A motion sensor and a cable junction have to sit just under the hip drive of a wearable robot, on a strut that bends. Measure from the hip axis down the thigh, and outward from the strut's face.

The strut is broad and nearly firm at 55 mm, where it offers two 3.4 mm holes, 24 mm each side of the middle. Between 49 and 125 mm it bends outward by up to 30 degrees in all, and no more holes are allowed there. A second plate slides on the strut to suit the wearer's thigh: it comes up to 100 mm at most, and its face stands 4.5 mm out.

The sensor is 26 x 28 x 14 mm and weighs 18 g. It belongs on the middle line at 73 mm, and has ears for two M3 screws 37 mm apart. The junction is 20 x 30 x 11 mm with one M3 through its centre. It goes below the sensor, and its cables run on down the thigh. Loads are small: their weight, leg swing and a tug on the cables. Indoors; twenty a year.

All fixings must sit at 55 mm while the sensor hangs lower, so the holder is a small cantilever on two feet. Each foot is 9 mm across and 6 mm high. Bent evenly to 30 degrees, the strut rises about 5 mm toward the lower end of the holder's base at 94 mm, so 6 mm just clears it. Only the junction's shelf reaches further, to 122 mm, and its underside stands 15 mm out and more.

Arms 6.5 mm deep join the feet to a 3.5 mm base. A lip and two 3 mm cheeks locate the sensor, so its two screws only hold it down. The junction gets a 5 mm shelf that leans outward by 30 degrees, the strut's own limit, and so keeps out of the way when the leg swings aside.

Powder-printed PA12 suits this mix of slopes and thin cheeks at twenty a year. It is printed with the arms lying flat, so their layers run along them. The holes for sensor and junction screws are 4 mm, for brass M3 inserts, since bare nylon threads wear when sensors are changed.

The part in build123d (millimetres):

```python
"""Thigh IMU holder. Its two feet are screwed to the strut where that is broad, so no hole weakens the narrower part below.

The origin is on the hip axis, at the strut's face. Y runs up the thigh, so places below the axis are negative; Z runs outward.
"""

from build123d import *

ABDUCTION_RANGE = (-5, 30)
IMU_AT = 73
IMU_SCREW_X = 18.5
IMU_SIZE = (26, 28, 14)
HOLDER_THICK = 3.5
IMU_FOOT, IMU_FOOT_D, IMU_LIFT = (24, -55), 9, 6  # one foot's place, its diameter and its height; from the feet the holder reaches out over the part that bends
TEE_FROM, TEE_SIZE, TEE_Z, TEE_TILT, SHELF_THICK = 94, (20, 30, 11), 13.5, ABDUCTION_RANGE[1], 5  # it leans out as far as the thigh bends
CHEEK_THICK, CHEEK_HIGH = 3, 11.5
BOTTOM = (Align.CENTER, Align.CENTER, Align.MIN)
IMU_HOLES = [(-IMU_SCREW_X, -IMU_AT), (IMU_SCREW_X, -IMU_AT)]
IMU_FEET = [(-IMU_FOOT[0], IMU_FOOT[1]), IMU_FOOT]
TEE = Pos(0, -TEE_FROM, TEE_Z) * Rot(-TEE_TILT, 0, 0) * Pos(0, -TEE_SIZE[1] / 2)  # on an inertial unit's holder


def rod(diameter, low, high):
    return Solid.make_cylinder(diameter / 2, high - low, Plane.XY.offset(low))


def imu_foot(grow):
    with BuildSketch() as foot:
        with Locations((0, -IMU_AT)):
            RectangleRounded(IMU_SIZE[0] + 2 * grow, IMU_SIZE[1] + 2 * grow, 2 + grow)
            SlotCenterToCenter(2 * IMU_SCREW_X, IMU_FOOT_D)
        with Locations(*IMU_HOLES):
            Circle(1.7, mode=Mode.SUBTRACT)
    return foot.face()


def imu_cradle():
    """Locates the inertial unit between lip and cheeks, and carries the harness tee on a shelf clear of the slide."""
    end, half = -IMU_AT - IMU_SIZE[1] / 2 - 0.3, IMU_SIZE[0] / 2 + 0.3
    tee_end = TEE_SIZE[1] / 2
    shelf = [(TEE * Pos(0, y, z)).position for y, z in ((tee_end + 0.3, 3), (tee_end + 0.3, 0), (-tee_end, 0), (-tee_end, -SHELF_THICK), (tee_end, -SHELF_THICK))]
    with BuildPart() as holder:
        extrude(imu_foot(2.3), HOLDER_THICK, dir=(0, 0, 1))
        with BuildSketch():
            with Locations((0, -TEE_FROM)):
                Rectangle(2 * (half + CHEEK_THICK), TEE_FROM - IMU_AT - 5.5, align=(Align.CENTER, Align.MIN))
            with Locations((0, end)):
                Rectangle(2 * half, IMU_SIZE[1], align=(Align.CENTER, Align.MIN), mode=Mode.SUBTRACT)
        extrude(amount=CHEEK_HIGH)
        with BuildSketch(Plane.YZ):
            Polygon((end, 0), (end, shelf[0].Z), *((corner.Y, corner.Z) for corner in shelf), (-TEE_FROM, 0), align=None)
            with Locations((-IMU_AT + IMU_SIZE[1] / 2 + 0.3, 0)):
                Rectangle(2, HOLDER_THICK + 2.5, align=Align.MIN)
        extrude(amount=TEE_SIZE[0] / 2, both=True)
        add(TEE * rod(4, -SHELF_THICK - 1, 1), mode=Mode.SUBTRACT)  # for an M3 insert
    return holder.part


with BuildPart() as holder:
    add(Pos(0, 0, IMU_LIFT) * imu_cradle())
    with BuildSketch(Plane.XY.offset(IMU_LIFT / 2)):  # an arm to each foot
        for foot, hole in zip(IMU_FEET, IMU_HOLES):
            SlotCenterPoint((Vector(foot) + Vector(hole)) / 2, foot, IMU_FOOT_D)
    extrude(amount=IMU_LIFT / 2 + HOLDER_THICK)
    with Locations(*IMU_FEET):
        Cylinder(IMU_FOOT_D / 2, IMU_LIFT, align=BOTTOM)
        Hole(1.7)
    with Locations(*IMU_HOLES):
        Hole(2)  # for M3 inserts

result = holder.part
```
